A vacuum reducer needs a body to carry gas between its two stainless 304 end flanges. Heights are from the large flange's seal face; all is on one axis.

- Large end: seats at 6.5 mm on a lip of 98.4 mm bore, in a socket 101.8 mm across that reaches up to 12 mm.
- Small end: seats at 98.3 mm under a lip of 47.2 mm bore, in a socket 51.0 mm across that reaches down to 96 mm.
- Both joints must be helium tight and made from the vacuum side.
- A clamp needs the body within 57 mm diameter above 87 mm.
- At least 110 l/s of air in molecular flow through the whole reducer, and no shelf where powder can settle.
- 1 bar of air outside, at 150 °C; 400 N sideways at 102 mm height, with the large end held.
- Body under 400 g; 1,000 a year.

A plain taper leaves powder no shelf and passes about 129 l/s, entrance included. I spin it from a 304 disc, which gives a shell without a lengthwise seam to leak. It widens only one way, so the mandrel comes out.

Both ends are straight collars, 101.6 and 50.8 mm outside, each with 0.2 mm of play in its socket. After the bends, 8.5 and 6.4 mm stay straight, more than the sockets take. The collars' outsides must be true, so the outside is turned after spinning, to a 1.6 mm wall, and the ends are cut square to seat on the lips for welding.

The wall weighs about 290 g. Bending from the side push is 400 × 95.5/(π × 50² × 1.6) = 3 MPa at the large end. Even an endless tube of that size would buckle only at about 17 bar. The bends are R10 inside at the large end and R15 outside at the small one, gentle enough for the sheet to follow.

The model, in CadQuery:

```python
"""Cone. The large end lies on z = 0."""

from math import atan, tan
import cadquery as cq

LENGTH = 102  # seal face to seal face
ISO_RECESS_DEPTH = 4.5
ISO_LIP = 2  # weld lip between recess and socket: it stops the cone, and is fused to its end
KF_RECESS_DEPTH = 2.5
KF_LIP = 1.2  # thin enough to melt whole with the cone's end, into one bead under the recess
WALL = 1.6
LARGE_D = 101.6
SMALL_D = 50.8
LARGE_COLLAR = 10.5
SMALL_COLLAR = 9
LARGE_BLEND_R = 10
SMALL_BLEND_R = 15
LARGE_BORE = LARGE_D - 2 * WALL
SMALL_BORE = SMALL_D - 2 * WALL
ISO_SEAT = ISO_RECESS_DEPTH + ISO_LIP  # from the seal face to the cone's end
KF_SEAT = KF_RECESS_DEPTH + KF_LIP
CONE_LENGTH = LENGTH - ISO_SEAT - KF_SEAT
HALF_ANGLE = atan((LARGE_D - SMALL_D) / 2 / (CONE_LENGTH - LARGE_COLLAR - SMALL_COLLAR))
KNEE_SHIFT = WALL * tan(HALF_ANGLE / 2)  # the inside bends lie so much lower than the outside ones


def corner(point):
    """Selects the sketch's vertex at this (radius, height) point."""
    return cq.selectors.NearestToPointSelector((*point, 0))


low, high = LARGE_COLLAR, CONE_LENGTH - SMALL_COLLAR
low_out, high_out = (LARGE_D / 2, low), (SMALL_D / 2, high)
low_in, high_in = (LARGE_BORE / 2, low - KNEE_SHIFT), (SMALL_BORE / 2, high - KNEE_SHIFT)
section = (
    cq.Sketch()
    .polygon([(LARGE_BORE / 2, 0), (LARGE_D / 2, 0), low_out, high_out,
              (SMALL_D / 2, CONE_LENGTH), (SMALL_BORE / 2, CONE_LENGTH), high_in, low_in,
              (LARGE_BORE / 2, 0)])
    .vertices(corner(low_in)).fillet(LARGE_BLEND_R).reset()
    .vertices(corner(low_out)).fillet(LARGE_BLEND_R + WALL).reset()
    .vertices(corner(high_out)).fillet(SMALL_BLEND_R).reset()
    .vertices(corner(high_in)).fillet(SMALL_BLEND_R + WALL).reset()
)
cone = cq.Workplane("XZ").placeSketch(section).revolve(360, (0, 0, 0), (0, 1, 0))

result = cone
```
